Inside a robot's forearm a drawn steel tube, 40 mm outside with a 2 mm wall, carries up to 104 N m, and a hub welded to each end couples it to a splined shaft with 33 teeth of module 1, 30 mm long and tapered to 30.3 mm at its tip. The hub lies loose in a surrounding tube of 56 mm bore when the shaft arrives, so the shaft has to find and lift it unseen, then slide about 1 mm in service. Another shaft, 30 mm over its widest part, must pass through the hub, which runs packed with grease; the yearly quantity is 1,600.

Blind coupling sets the shape of the mouth. At 45 mm outside, the hub can drop 5.5 mm off centre in the surrounding tube. Its mouth is a funnel, 42 mm wide and 10 mm deep, which catches the shaft's 30.3 mm tip up to 5.8 mm off centre and lifts the hub into line.

Behind the funnel the spline is broached right through, which needs no relief groove. About 40 mm of full spline remains there, longer than the shaft's 30 mm of teeth, so the joint can slide. The hub's teeth leave 31.6 mm between their tips, which lets the inner shaft through with 0.8 mm all round.

At the back a 12 mm deep socket of 40.1 mm slips over the tube and centres it for welding. The wall there is about 2.5 mm, close to the tube's own. 42CrMo4 gives the teeth strength but can crack beside a weld, so the hub is preheated first.

CAD program (FreeCAD, mm):

```python
"""J5 drive hub."""

import math
import FreeCAD as App
import Part
from FreeCAD import Vector


def polar(radius, angle):
    return radius * math.cos(math.radians(angle)), radius * math.sin(math.radians(angle))


LEAD_IN = 0.6
PLAY = 0.05
DRILLED = 16  # smaller bores are left as drilled, without a lead-in
PRESSURE_ANGLE = 20
BACKLASH = 0.08
SPLINE_MODULE = 1
SPLINE_PLAY = 0.04
QUILL_D = 35
SPLINE_LENGTH = 30
DRIVE_TUBE_D = 40
HUB_WALL = 2.5
HUB_SOCKET = 12
HUB_REACH = 18
HUB_SPARE = 2
FUNNEL_OVER, FUNNEL_DEPTH = 7, 10
HUB_LENGTH = HUB_REACH + SPLINE_LENGTH + HUB_SPARE  # without its socket


def chamfered(profile, size=LEAD_IN):
    """A turned profile with its square outside corners broken."""
    points = [Vector(d / 2, 0, z) for d, z in profile]
    sense = sum(a.cross(b).y for a, b in zip(points, points[1:] + points[:1]))
    broken = []
    for before, corner, after in zip(points[-1:] + points, points, points[1:] + points[:1]):
        come, go = corner - before, after - corner
        square = (2 * corner.x > DRILLED and come.cross(go).y * sense > 0 and abs(come.dot(go)) < 1e-6
                  and min(come.Length, go.Length) > 2.5 * size)
        broken += [corner - come.normalize() * size, corner + go.normalize() * size] if square else [corner]
    return [(2 * p.x, p.z) for p in broken]


def turned(profile):
    """Revolves a profile of (diameter, z) about the z axis."""
    points = [Vector(d / 2, 0, z) for d, z in profile]
    section = Part.Face(Part.makePolygon(points + points[:1]))
    return section.revolve(Vector(0, 0, 0), Vector(0, 0, 1), 360)


def prism(corners, z0, z1):
    points = [Vector(x, y, z0) for x, y in corners]
    return Part.Face(Part.makePolygon(points + points[:1])).extrude(Vector(0, 0, z1 - z0))


def half_tooth(count, module, radius, backlash=BACKLASH):
    """Half the angle, in degrees, that an involute tooth takes up at a radius."""
    pitch_radius, pressure = module * count / 2, math.radians(PRESSURE_ANGLE)
    there = math.acos(min(1, pitch_radius * math.cos(pressure) / radius))
    return math.degrees((math.pi * module / 2 - backlash) / (2 * pitch_radius) + math.tan(pressure) - pressure - math.tan(there) + there)


def spline_bore(d):
    """The corners of the broach for a hub on a splined shaft."""
    count = d // SPLINE_MODULE - 2
    radii = [(count / 2 + rise) * SPLINE_MODULE for rise in (-0.7, -0.1, 0.5, 1.1)]
    flank = [(r, half_tooth(count, SPLINE_MODULE, r, -SPLINE_PLAY)) for r in radii]
    return [polar(r, 360 * k / count + side * angle) for k in range(count) for side in (-1, 1) for r, angle in flank[::-side]]


def drive_hub_blank(tube, spline_d, floor):
    bore, socket, outside = spline_d - 4 * SPLINE_MODULE, tube + 2 * PLAY, tube + 2 * HUB_WALL
    return [(bore, FUNNEL_DEPTH), (spline_d + FUNNEL_OVER, 0), (outside, 0), (outside, floor + HUB_SOCKET), (socket, floor + HUB_SOCKET),
            (socket, floor), (bore, floor)]


hub = turned(chamfered(drive_hub_blank(DRIVE_TUBE_D, QUILL_D, HUB_LENGTH)))
hub = hub.cut(prism(spline_bore(QUILL_D), 0, HUB_LENGTH))

result = hub
Part.show(result)
```
